Please design the pin at the knee of a transfer switch's closing linkage. It stands fixed in a link 3 mm thick with a 4 mm hole, and carries two rollers. All distances run from the link's inner face.

- Frame cheek: from 4.3 to 6.8 mm, with a slot in which the knee slides.
- Knee roller: bore 5 mm, 3.5 mm long. It runs in the slot, and its 1 mm flange lies on the cheek's near side. Nothing else keeps it from drifting toward the link.
- Latch roller: bore 3 mm, 2.8 mm wide, centred at 8.5 mm, where a hook catches it.

With the contacts closed, the link pushes with 205 N: 72 N along the slot and √(205² - 72²) = 192 N across it. The hook pulls toward its pivot, at 16° to the slot, so it takes the 72 N and also 72 × tan 16° = 21 N across the slot; the slot's edge takes the other 171 N. Both rollers must turn freely, with MoS2 grease, for 6,000 operations. Quantity: 20,000 a year.

Everything hangs on one side of the link, so the pin is a stepped cantilever. The slot's 171 N acts 5.55 mm out and the hook's pull acts 8.5 mm out. Across the slot this makes 171 × 5.55 + 21 × 8.5 = 1,128 N mm, and along it 72 × 8.5 = 612 N mm, together 1.28 N m at the link. The 4 mm tenon alone would see about 204 MPa. A 7.5 mm collar seated on the link helps it, and a shallow relief round the tenon makes that collar bear on its outer ring.

The collar is 3.1 mm long. It ends 0.2 mm short of pinching the knee roller's flange against the cheek, so it also keeps that roller in its slot.

A 4.94 mm journal follows, then a 2.94 mm one from 7 mm outward. The step and a clip groove at 10 mm leave the latch roller 0.2 mm of end play.

I head the pin from 16MnCr5 and turn down the thin end. The journals are case-hardened and ground against wear; the tenon stays soft, to be riveted. The surface is blackened and greased.

The model, in CadQuery:

```python
"""Knee pin. Its collar, relieved at the tenon's root, keeps the knee roller in its slot; the latch roller turns on its end."""

import cadquery as cq

CHEEK_RIGHT = 103
LINK_THICK = 3
LINK_X = 108.8
LATCH_X = 98.8
PIN = 5
TENON = 4
RIVET_HEAD = 0.7
LATCH_ROLLER_BORE = 3
GROUND5, GROUND3 = (hole - 0.06 for hole in (PIN, LATCH_ROLLER_BORE))  # the journals as ground, 0.06 under the rollers' bores
ROLLER_FLANGE = (11, 1)


def tenon(diameter, grip):
    """Passes through a plate under the shoulder at z = 0, and is riveted over."""
    head = diameter / 2 + 0.8
    return [(0, -grip - RIVET_HEAD), (head - 0.2, -grip - RIVET_HEAD), (head, -grip), (diameter / 2, -grip), (diameter / 2, 0)]


def clip_groove(diameter, at):
    """The groove for a DIN 6799 clip, as part of a pin's profile."""
    root, wide = CLIP_GROOVES[round(diameter)]
    return [(diameter / 2, at), (root / 2, at), (root / 2, at + wide), (diameter / 2, at + wide)]


def pin_end(diameter, at):
    return [(diameter / 2, at - 0.3), (diameter / 2 - 0.3, at), (0, at)]


def collar(diameter, long, then):
    return [(diameter / 2, 0), (diameter / 2, long), (then / 2, long)]


def round_piece(*profile):
    """The profile is in (radius, height)."""
    return cq.Workplane("XZ").polyline(profile).close().revolve(360, (0, 0), (0, 1))


CLIP_GROOVES = {3: (2.3, 0.65), 4: (3.2, 0.65), 5: (4, 0.75), 10: (8, 1.05)}  # root and width, by shaft
LINK_FACE = LINK_X - LINK_THICK / 2
LATCH_FACE = LATCH_X - LINK_THICK / 2
ROLLER_X = CHEEK_RIGHT + 0.1
KNEE_COLLAR, KNEE_STEP, KNEE_GROOVE = LINK_FACE - ROLLER_X - ROLLER_FLANGE[1] - 0.1, LINK_FACE - LATCH_FACE - LINK_THICK, LINK_FACE - LATCH_FACE
KNEE_END = KNEE_GROOVE + 1.5

*tail, (root, _) = tenon(TENON, LINK_THICK)
relief = [(root, 0.2), (root + 0.2, 0.4), (root + 0.5, 0.4), (root + 0.9, 0)]

result = round_piece(*tail, *relief, *collar(7.5, KNEE_COLLAR, GROUND5), (GROUND5 / 2, KNEE_STEP), (GROUND3 / 2, KNEE_STEP),
                     *clip_groove(GROUND3, KNEE_GROOVE), *pin_end(GROUND3, KNEE_END))
```
